A gripper's crosshead slides 9.7 mm along a lead screw between two hard-anodised aluminium cheeks. It needs a replaceable running piece on each face, 1,000 a year in all. Datum is the screw's axis, at the height of the crosshead's two link pins.

The crosshead has a slot in each face, 7.99 mm wide, its floor 10.8 mm from the axis, with an M2 thread in the middle of the floor at the height of the pins. It is 10.8 mm high, centred on the pins. The cheek's face is 12.5 mm from the axis, with a greased way in it, 8.04 mm wide and 14.95 mm deep from the axis. Each flank of slot and way lies within 0.012 mm of its place. The nut's flange sits on the crosshead and reaches 12 mm from the axis.

There is 12 mm free below the pins at the bottom of the stroke, and 20 mm above them at the top.

If only one finger touches, one pin, 15.7 mm off the axis, pulls with 350 N upward and 650 N sideways. Chips may get in.

Sideways pull and tilt both land on this key's flanks, so length matters most. I use 29 mm: 10 mm below the pins and 19 mm above, which nearly fills the room.

Phosphor bronze runs well in a greased way and wears before the cheek. Both flanks are milled in one pass round the outline, each within 0.012 mm of its place. At the nominal 8 mm width that gives 0.01 mm of interference in the crosshead and 0.04 mm of play in the way. With all four flanks of a fit out by 0.012 mm, either figure shifts by 0.048 mm: a key could be 0.038 mm loose in its slot, or 0.008 mm too wide for its way. So keys are measured and matched to their slots, and one that runs tight in the way is eased there on a stone.

The key is 4 mm thick, and about 2 mm of flank bears in the way. The sideways pull gives 325 / (29 × 2) = 5.6 MPa on each key. That is without tilt, which adds (350 × 15.7 + 650 × 4.5) / 2 = 4,210 N mm. It shifts the load 4,210 / 325 = 12.95 mm down from the key's middle, to 1.55 mm from its lower end. With play in the way only one flank bears there, over about 3 × 1.55 = 4.65 mm, so the peak is 2 × 325 / (4.65 × 2) = 70 MPa. Greased bronze bears that standing, where some 120 MPa is usual, but not running, where the limit is about 40 MPa. In this rare case I accept that the lower end wears; the key can be replaced.

A step 1.5 mm deep, from 5.2 mm up, passes the nut's flange by 0.3 mm. One sunk M2 screw holds the key.

The part in CadQuery (millimetres):

```python
"""Guide key. Its back lies on the slot's floor at z = 0, 10.8 mm from the lead screw's axis. Its M2 screw is at the origin, at the height of the pins, and y points up."""

import cadquery as cq

LEAD_IN = 0.3
M2 = 2
CLEAR = {M2: 2.4}
COUNTERBORE = {M2: (4.2, 2.7)}  # diameter and depth for ISO 4762 heads
GUIDE_L, GUIDE_W, GUIDE_T = 29, 8, 4
GUIDE_RISE = 4.5
GUIDE_EDGE = 0.2
GUIDE_STEP, GUIDE_STEP_AT = 1.5, 5.2  # passes the nut's flange


step = (
    cq.Workplane("XY")
    .box(GUIDE_W, GUIDE_L, GUIDE_STEP, centered=(True, False, False))
    .translate((0, GUIDE_STEP_AT, 0))
)

key = (
    cq.Workplane("XY")
    .center(0, GUIDE_RISE)
    .rect(GUIDE_W, GUIDE_L)
    .extrude(GUIDE_T)
    .faces(">Z").edges().chamfer(LEAD_IN)
    .faces("<Z").edges().chamfer(GUIDE_EDGE)
    .cut(step)
    .faces(">Z").workplane(origin=(0, 0, GUIDE_T))
    .cboreHole(CLEAR[M2], *COUNTERBORE[M2])
)

result = key
```
